Pivot for a black-key finger in a piano-playing machine.
- The finger is a flat aluminium lever, 3 thick, with a 13 mm hole. It rocks 6.5° in play on a ground steel shaft of 10 diameter, up to six times a second.
- Datum: the middle of this finger's space on the shaft. The space is 11.75 long, and the neighbours' pivots fill the spaces on both sides, up to 27 pivots in a row between two fixed blocks.
- The lever's mid-plane must lie 3.35 from the datum: to the left for one note, to the right for another.
- Load: 40 N across the shaft, at the lever.
- No oil or grease, since a piano lies below. It should run quietly.
- Fitted by hand without glue. 60 a year.

Dry, quiet running on ground steel points to acetal, and 60 a year are soon turned from bar.

The length is 11.7 mm, which leaves 0.05 mm in its space. These gaps add up: in a row of 27 pivots a finger can stray sideways by up to 28 x 0.05 = 1.4 mm. A black key is about 10 mm wide, so the finger still lands on it. The lever sits 3.35 mm off the middle. Turned end for end, the same bush moves it to the other side, so one part serves both notes.

That offset loads the bore unevenly. 40 N acting 2.5 mm from the near end gives a peak of about 1 MPa, which acetal takes easily. The bore is 10.06 mm.

The lever is held between a 17 mm flange and a barb. The barb stands 0.3 mm proud of the 13 mm hole, so pushing it through squeezes the plastic by 4.6%, and a short taper leads it in. Thumbs can't do this: at that squeeze acetal carries some 55 MPa, and over about 4.6 mm of a 1.5 mm wall that makes 2.4 kN around the hole, or roughly 1 kN of push. Press each bush home in a hand press or a vice, with the lever on a ring of 15 mm bore, 10 mm high. Try one first, since the barb's narrow edge may be partly crushed, and check that it still holds the lever. The seat is 13.02 mm, a light press. The flange is only 1 mm thick, because the offset leaves no more room at that end.

The model, in CadQuery:

```python
"""Bush for the F sharp and A sharp fingers.

z runs along the shaft from the lever's mid-plane; the brief's datum, the middle of the bush, lies at z = 3.35.
"""

import cadquery as cq

SHARP_FA = 3.35
SHAFT_D = 10
LEVER = 3
HUB_LONG = 11.7
HUB_D = 13

BUSH_SEAT, BUSH_PLAY, BUSH_FLANGE, BARB, BARB_Z = HUB_D + 0.02, 0.06, 17, 0.3, LEVER / 2 + 0.1
offset = SHARP_FA

foot, end = offset - HUB_LONG / 2, offset + HUB_LONG / 2
bore, flange, r, nose = (SHAFT_D + BUSH_PLAY) / 2, BUSH_FLANGE / 2, BUSH_SEAT / 2, HUB_D / 2 - 0.1

result = (
    cq.Workplane("XZ")
    .polyline([
        (bore, foot),
        (flange, foot),
        (flange, -LEVER / 2),
        (r, -LEVER / 2),
        (r, BARB_Z),
        (HUB_D / 2 + BARB, BARB_Z),
        (HUB_D / 2 + BARB, BARB_Z + 0.4),
        (nose, BARB_Z + 2),
        (nose, end),
        (bore, end),
    ])
    .close()
    .revolve(360, (0, 0, 0), (0, 1, 0))
)
```
